A spraying robot's controller board needs a housing that keeps off dew and stray drips inside the electrics' bay. Taking the middle of its floor as datum, the board is 130 × 100 mm with M3 fixing points on a grid of 88 × 84 mm and four plugs along each short edge; the tray below has M4 nuts on a grid of 80 × 120 mm, the long side across the board. Eight M12 panel sockets, with M16 threads and lock nuts 20 mm across flats, must lead out, and a lid has to come off for service. Motor drivers on both sides leave 194 mm between them across the board, with 150 mm of height, and 30 housings are built a year.

At 30 a year a folded box suits: 1.2 mm DC01, laser-cut, with four walls bent up and the corners welded shut before coating. It measures 210 × 150 × 62 mm.

The length leaves 39 mm between each short edge of the board and its wall, for the plugs and short socket leads. Each end wall has four 16.3 mm holes at 26 mm pitch. A lock nut is 23 mm over its corners, so 3 mm stays between neighbours.

The tray's screws sit 60 mm from the centre line and the board ends at 50 mm, so they can be driven beside it. Four 4.2 mm holes take pressed-in standoffs for the board.

The sockets sit low, at 17 mm. That leaves the top of the walls free for an overlapping lid, whose two screws go into clinch nuts at 49 mm, in 5.4 mm holes. The box is powder coated, with those holes and the standoffs' 4.2 mm holes masked.

CAD program (CadQuery, mm):

```python
"""Control case."""

import cadquery as cq

CLEAR = {3: 3.4, 4: 4.5, 5: 5.5, 6: 6.6, 8: 9, 10: 11}
CLINCH_HOLE = {4: 5.4, 6: 8.7}
STANDOFF_HOLE = 4.2
SKIN = 1.2
GLAND_PLAY = 0.3
CASE = (210, 150, 62)
CASE_SCREWS = (80, 120)
LID_SCREW_Z = 49
GLAND_YS = (-39, -13, 13, 39)
GLAND_Z = 17
BOARD_HOLES = (88, 84)


def folded_channel(plane, width, length, height, t):
    """A floor with a wall folded up at each side, centred along its length."""
    return (
        cq.Workplane(plane)
        .moveTo(-width / 2, height)
        .vLineTo(2 * t)
        .tangentArcPoint((2 * t, -2 * t))
        .hLineTo(width / 2 - 2 * t)
        .tangentArcPoint((2 * t, 2 * t))
        .vLineTo(height)
        .hLine(-t)
        .vLineTo(2 * t)
        .tangentArcPoint((-t, -t))
        .hLineTo(-width / 2 + 2 * t)
        .tangentArcPoint((-t, t))
        .vLineTo(height)
        .close()
        .extrude(length / 2, both=True)
    )


def folded_pan(length, width, height, t):
    """A floor with walls folded up from it; above the bends the walls reach into the corners."""
    ear = t - 0.3
    floor_length, floor_width = length - 4 * t, width - 4 * t
    above_bends = cq.Workplane("XY", origin=(0, 0, 2 * t))
    long_walls = (
        above_bends.rarray(1, width - t, 1, 2)
        .rect(floor_length + 2 * ear, t)
        .extrude(height - 2 * t)
    )
    short_walls = (
        above_bends.rarray(length - t, 1, 2, 1)
        .rect(t, floor_width + 2 * ear)
        .extrude(height - 2 * t)
    )
    return (
        folded_channel("YZ", width, floor_length, height, t)
        .union(folded_channel("XZ", length, floor_width, height, t))
        .union(long_walls)
        .union(short_walls)
    )


case_screws = (
    cq.Workplane("XY").rarray(*CASE_SCREWS, 2, 2).circle(CLEAR[4] / 2).extrude(2 * SKIN)
)
standoffs = (
    cq.Workplane("XY").rarray(*BOARD_HOLES, 2, 2).circle(STANDOFF_HOLE / 2).extrude(2 * SKIN)
)
glands = (
    cq.Workplane("YZ")
    .pushPoints([(y, GLAND_Z) for y in GLAND_YS])
    .circle((16 + GLAND_PLAY) / 2)
    .extrude(CASE[0], both=True)
)
lid_screws = (
    cq.Workplane("YZ")
    .center(0, LID_SCREW_Z)
    .circle(CLINCH_HOLE[4] / 2)
    .extrude(CASE[0], both=True)
)

result = (
    folded_pan(*CASE, SKIN)
    .cut(case_screws)
    .cut(standoffs)
    .cut(glands)
    .cut(lid_screws)
)
```
